A padlock's catch swings on this pin, which also ties two plates together and carries the catch's return spring.

Requirements, with heights from the lower plate's upper face:
- Plates 1.2 mm thick and 6.8 mm apart, with 2.6 mm holes. The lower hole is countersunk to 3.8 mm at 90° underneath, and nothing may stand out there. Above the upper plate 5 mm is free.
- Catch: 2 mm thick, 4.0 mm bore, running from 4.6 to 6.6 mm. It swings 17° and must not bind.
- Torsion spring: 5.4 mm inside, 4.0 mm high, standing on the lower plate.
- A forced shackle puts 500 N sideways on the pin through the catch.
- Damp, with no care after assembly.
- 200,000 a year.

At 200,000 a year a stepped pin is cheapest cold headed, which rules out undercuts: the diameters only fall from the thick middle toward each end. Stainless 304 heads and rivets well and does not rust.

The lower body is 4.8 mm, which centres the spring with 0.3 mm all round. It ends in a shoulder at 4.4 mm. From there a 3.85 mm journal runs up to the upper plate, so the catch has 0.15 mm of play in its bore and 0.2 mm above and below.

The shoulders at both ends set the plates 6.8 mm apart. The 2.5 mm tenons are riveted, flush in the countersink below and to a head 3.8 mm across and 1 mm high above.

The catch bears close to the upper plate, so that tenon takes 500 × 5.6 / 6.8 = 412 N, or 84 MPa in shear.

The part in CadQuery (millimetres):

```python
"""Pivot pin."""

import cadquery as cq

SHEET = 1.5
FACE_Z = 9.5
PLATE_T = 1.2
POST_L = FACE_Z - SHEET - PLATE_T
TENON_D = 2.5
RIVET_HEAD_D = 3.8
RIVET_HEAD_H = 1
PIVOT_D = 4.8
JOURNAL_D = 3.85
LEVER_T = 2
END_PLAY = 0.2
steps = [(PIVOT_D, POST_L - LEVER_T - 2 * END_PLAY), (JOURNAL_D, POST_L)]

post = cq.Workplane("XY", origin=(0, 0, -PLATE_T)).circle(TENON_D / 2).extrude(POST_L + 2 * PLATE_T)
post = post.union(
    cq.Workplane(
        obj=cq.Solid.makeCone(
            RIVET_HEAD_D / 2,
            TENON_D / 2,
            (RIVET_HEAD_D - TENON_D) / 2,
            pnt=cq.Vector(0, 0, -PLATE_T),
        )
    )
)
for diameter, top in steps:
    post = post.union(cq.Workplane("XY").circle(diameter / 2).extrude(top))
post = post.union(
    cq.Workplane("XY", origin=(0, 0, POST_L + PLATE_T)).circle(RIVET_HEAD_D / 2).extrude(RIVET_HEAD_H)
)
post = post.faces(">Z").edges().fillet(RIVET_HEAD_H / 2)

result = post
```
